The operator's console is a folded steel shell, 1.5 mm thick, hung on the front of a cabinet. Two inner supports carry it, one beside each front post; that makes 240 a year.

Coordinates are y rearward from the post's front face and z up from the floor. The shell's outside runs through (-10, 750), (-28, 750), (-58, 714), (-58, 694), (-38, 680), (-38, 604) and (0, 604). Its inside bend radii are 1.5 mm, but 3 mm at (-38, 680). The deck's front edge is at y = -10 and its underside at z = 734.

The post is 40 mm deep. The slot in its inner side has its centreline at y = 20 and takes M5 nuts at z = 636 and 672. Two rails run from post to post, their front faces at y = 0 too; the lower one's top is at z = 614 and the upper one's underside at z = 694.

Somebody will lean on the console: allow 75 N downward at the nose for each support. The shell's face must show no fixings.

With no fixings allowed on the face, the support is welded inside the shell and screwed to the post from within the cabinet. It is a flat plate of DC01, 1.5 mm like the shell, so the two weld evenly. The laser cuts it in one pass and nothing is folded.

Its edge follows the inside of the shell, with matching radii at the bends, so it also holds the folded shape true. A notch clears the deck's underside by 0.5 mm.

A tongue, 64 mm high, runs back 34 mm along the post, between the rails and 8 mm clear of each. It has two 5.5 mm holes on the slot's centreline, 36 mm apart.

The nose is 78 mm ahead of the screws, so 75 N gives 5.9 N m; with the direct load, each screw takes about 170 N. That is about 22 MPa of bearing pressure in the sheet. At the tongue's root the bending stress is only about 4 MPa.

The model, in OpenSCAD:

```openscad
// Console rib.

$fn = 96;

CLEARANCE_5 = 5.5;
THIN = 1;
COVER = 1.5;
PROFILE = 40;
HALF = PROFILE / 2;
FRAME_BOTTOM = 109;
POST = 625;
DECK_PLATE = 15;
DECK_FRONT = -10;
FRAME_TOP = FRAME_BOTTOM + POST;
DECK = FRAME_TOP + DECK_PLATE + THIN;
CONSOLE = [
    [DECK_FRONT, DECK], [-28, DECK], [-58, DECK - 36], [-58, DECK - 56],
    [-38, DECK - 70], [-38, DECK - 146], [0, DECK - 146]
];
CONSOLE_SCREW_Z = [636, 672];

low = CONSOLE_SCREW_Z[0] - 14;
high = CONSOLE_SCREW_Z[1] + 14;

function unit(v) = v / norm(v);

function offset_line(points, t) =
    let (
        last = len(points) - 1,
        normals = [for (i = [0:last - 1])
            unit([points[i].y - points[i + 1].y, points[i + 1].x - points[i].x])]
    )
    [for (i = [0:last])
        let (m = normals[max(i - 1, 0)], n = normals[min(i, last - 1)])
        points[i] + (m + n) * t / (1 + m * n)];

// Arc that rounds the corner p between its neighbours a and b.
function fillet(a, p, b, r) =
    let (
        u = unit(a - p),
        v = unit(b - p),
        half = acos(u * v) / 2,
        centre = p + unit(u + v) * r / sin(half),
        from = p + u * r / tan(half) - centre,
        start = atan2(from.y, from.x),
        sweep = sign(cross(p - a, b - p)) * (180 - 2 * half),
        steps = ceil($fn / 4)
    )
    [for (i = [0:steps])
        let (angle = start + sweep * i / steps)
        centre + r * [cos(angle), sin(angle)]];

// What the shell encloses, notched for the deck.
module console_section(tongue = []) {
    inner = offset_line(CONSOLE, COVER);
    radii = [COVER, COVER, COVER, 2 * COVER, COVER];
    polygon(concat(
        [inner[0]],
        [for (k = [1:5]) each fillet(inner[k - 1], inner[k], inner[k + 1], radii[k - 1])],
        [inner[6]],
        tongue,
        [[0, FRAME_TOP - 0.5], [DECK_FRONT, FRAME_TOP - 0.5]]
    ));
}

rotate([90, 0, 90])
    linear_extrude(COVER, center = true)
        difference() {
            console_section([[0, low], [HALF + 14, low], [HALF + 14, high], [0, high]]);
            for (z = CONSOLE_SCREW_Z)
                translate([HALF, z])
                    circle(d = CLEARANCE_5);
        }
```
